Design the body that swings at the end of a robot forearm and carries the tool's last reducer. Datum: wrist centre, x forward, y left.

- Right, y = -28: bend reducer, spigot Ø26 × 8, nine M3 on a 72 mm circle, every 30° from 60° to 300°, counted from forward.
- Left, y = 31: trunnion, pilot Ø49, six M3 on a 56 mm circle, from 50° in steps of 52°.
- Front, x = 51: roll reducer, pilot Ø64 × 7.5, twelve M3 on a 79 mm circle, from 15°.
- Mitre gears inside need Ø49 back to x = 16 and in to y = 16.
- A fixed tube, Ø22.5, is pressed in from x = 10 to 16. Tool leads reach it from behind at every bend angle, up to 120° each way.
- Ø4 zeroing pins: left face at x = 30, z = -33; right side at x = 47, z = 0.

The fork's walls are 89 mm apart. Round the bend axis they carry bosses of Ø79, which reach in to y = 38 and y = -42. Peak torque is 29 N m in bend and 16 N m in roll. Coolant outside, grease inside. 1,000 a year.

Two needs pull against each other: a closed, greased gear room and an open way for the leads. I split the rear into two cheeks with a 26 mm slot between them, open to the back, above and below, so the leads can follow the bend. A cone closes the gears off from the slot.

The shape is hollow in two directions, so I cast it in A356 with one core for the slot and one for the gear room, then mill it from both sides and the front. Machined faces carry 1.5 mm of stock.

The right cheek is 15 mm thick and takes the bend reducer's screws. The left is 18 mm, but the gear bore leaves a 3 mm floor there. The wall behind the front gear is 6 mm, the full length of the tube's press seat. The front drum is 87 mm across, which leaves 1 mm a side in the fork. It begins far enough forward to swing past the fork's bosses with 2 mm to spare. Both zeroing holes are blind, 5 mm deep, so they open no leak path.

The part in CadQuery (millimetres):

```python
"""Wrist body."""

import math
import cadquery as cq

DRAFT = math.tan(math.radians(1.2))  # the castings lean in from their parting at y = 0
STOCK = 1.5
WRIST_R, WRIST_BACK, WRIST_FACE, WRIST_CHEEK_R = 43.5, 42.5, 51, 40
WRIST_LEFT, WRIST_RIGHT, SLOT_Y, SLOT_X = 31, 28, 13, 10
WRIST_SIDE = [(0, 0, WRIST_CHEEK_R), (41, -34, 3), (41, 34, 3)]
WRIST_DRUM = [(29, 30), (35, 40.5), (WRIST_R - 1, WRIST_BACK), (WRIST_R, WRIST_BACK + 1)]  # radius, x
WRIST_CONE = [(24, SLOT_X), (30, 16), (30, 40)]  # round the gears, between the cheeks
J5_LUG = (30, -33)
J6_ZERO_X = 47
WRIST_PIN = 4
ZERO_DEPTH = 5
PITCH = {3: 0.5, 4: 0.7, 5: 0.8, 6: 1, 8: 1.25, 10: 1.5, 16: 2}
LEAD_IN = 0.5
J5_SPIGOT = 26
J5_SPIGOT_L = 8
J6_BODY = 64
J6_DEPTH = 7.5
J6_RING_T = 7
MITRE_ROOM = 49
GEAR_FLOOR = 16
WRIST_TUBE_END = 22.5


def polar(r, degrees):
    return r * math.cos(math.radians(degrees)), r * math.sin(math.radians(degrees))


def outline(y):
    """The side outline round the circles of WRIST_SIDE at y. It widens toward the parting at y = 0."""
    (_, _, big), _, (x, z, small) = WRIST_SIDE
    lean = math.degrees(math.atan2(z, x) + math.acos((big - small) / math.hypot(x, z)))
    grown = DRAFT * (WRIST_LEFT + STOCK - abs(y))
    big, small = big + grown, small + grown
    bx, bz = polar(big, lean)
    sx, sz = polar(small, lean)
    mx, mz = polar(small, lean / 2)
    return (
        cq.Workplane("XZ", origin=(0, y, 0))
        .moveTo(bx, -bz)
        .lineTo(x + sx, -z - sz)
        .threePointArc((x + mx, -z - mz), (x + small, -z))
        .lineTo(x + small, z)
        .threePointArc((x + mx, z + mz), (x + sx, z + sz))
        .lineTo(bx, bz)
        .threePointArc((-big, 0), (bx, -bz))
        .close()
        .val()
    )


def spun_along(profile):
    """A profile (radius, x) turned about the x axis."""
    return cq.Workplane("XY").polyline([(x, r) for r, x in profile]).close().revolve(360, (0, 0), (1, 0))


def spun(at, profile):
    """A profile (radius, z) turned about the normal at each point of a workplane."""
    tool = cq.Workplane("XZ").polyline(profile).close().revolve(360, (0, 0), (0, 1)).val()
    return at.eachpoint(lambda loc: tool.moved(loc), True)


def left(x, y, z):
    """A workplane on the left, y from the middle, that looks outward."""
    return cq.Workplane(cq.Plane(origin=(x, y, z), xDir=(1, 0, 0), normal=(0, 1, 0)))


def right(x, y, z):
    """A workplane on the right, y from the middle, that looks outward."""
    return cq.Workplane("XZ", origin=(x, -y, z))


def front(x):
    return cq.Workplane("YZ", origin=(x, 0, 0))


DRILL_POINT = math.tan(math.radians(20))


def tapped(at, screws, drilled=None):
    """Blind threads for these screws."""
    size, length, grip = screws
    pitch = PITCH[size]
    depth = math.ceil(length - grip + 1.5 * pitch)
    drilled = drilled or depth + 2 * pitch
    r, core = size / 2, (size - pitch) / 2
    return spun(at, [(0, 0.5), (r, 0.5), (r, -depth), (core, -depth), (core, -drilled), (0, -drilled - core * DRILL_POINT)])


def bore(at, d, depth):
    """A fitted bore with a lead-in at its mouth."""
    r = d / 2
    return spun(at, [(0, 0.01), (r + LEAD_IN, 0.01), (r, -LEAD_IN), (r, -depth), (0, -depth)])


def ream(at, d, depth):
    r, over = d / 2, STOCK + 1
    return spun(at, [(0, over), (r, over), (r, -depth), (0, -depth - r * DRILL_POINT)])


# size, length, grip
J5_RING_SCREWS = (3, 16, 9.5)
TRUNNION_SCREWS = (3, 10, 3.5)
J6_RING_SCREWS = (3, 12, J6_RING_T)

# The casting
cheeks = cq.Workplane(
    obj=cq.Solid.makeLoft([outline(y) for y in (-WRIST_RIGHT - STOCK, 0, WRIST_LEFT + STOCK)], True)
)
drum = spun_along([(0, WRIST_DRUM[0][1]), *WRIST_DRUM, (WRIST_R, WRIST_FACE), (0, WRIST_FACE)])
slot = (
    cq.Workplane("XY")
    .polyline([(-55, -SLOT_Y), (32, -SLOT_Y), (32 + SLOT_Y * DRAFT, 0), (32, SLOT_Y), (-55, SLOT_Y)])
    .close()
    .extrude(55, both=True)
    .cut(spun_along([(0, SLOT_X), *WRIST_CONE, (0, WRIST_CONE[-1][1])]))
)
body = cheeks.union(drum).cut(slot)

# The flats of the cheeks
flat_l = WRIST_BACK - 2.5 + 55
for at, over in ((right(0, WRIST_RIGHT, 0), 8), (left(0, WRIST_LEFT, 0), 5)):
    body = body.cut(at.center(-55, 0).box(flat_l, 110, over, centered=(False, True, False)))

# The bores
body = (
    body.cut(bore(right(0, WRIST_RIGHT, 0), J5_SPIGOT, J5_SPIGOT_L + 0.5))
    .cut(bore(left(0, WRIST_LEFT, 0), MITRE_ROOM, WRIST_LEFT - GEAR_FLOOR))
    .cut(bore(front(WRIST_FACE), J6_BODY, J6_DEPTH + 0.5))
    .cut(front(GEAR_FLOOR).circle(MITRE_ROOM / 2).extrude(WRIST_FACE - GEAR_FLOOR + STOCK + 1))
    .cut(bore(front(GEAR_FLOOR), WRIST_TUBE_END, GEAR_FLOOR - SLOT_X + 0.5))
)

# The threads and the pin holes
j5_seats = right(0, WRIST_RIGHT, 0).polarArray(72 / 2, 60, 30, 9, fill=False)
trunnion_seats = left(0, WRIST_LEFT, 0).polarArray(56 / 2, 50, 52, 6, fill=False)
j6_seats = front(WRIST_FACE).polarArray(79 / 2, 15, 360, 12)
result = (
    body.cut(tapped(j5_seats, J5_RING_SCREWS, WRIST_RIGHT - SLOT_Y + 0.3))
    .cut(tapped(trunnion_seats, TRUNNION_SCREWS))
    .cut(tapped(j6_seats, J6_RING_SCREWS))
    .cut(ream(left(J5_LUG[0], WRIST_LEFT, J5_LUG[1]), WRIST_PIN, ZERO_DEPTH))
    .cut(ream(right(J6_ZERO_X, WRIST_R, 0), WRIST_PIN, ZERO_DEPTH))
)
```
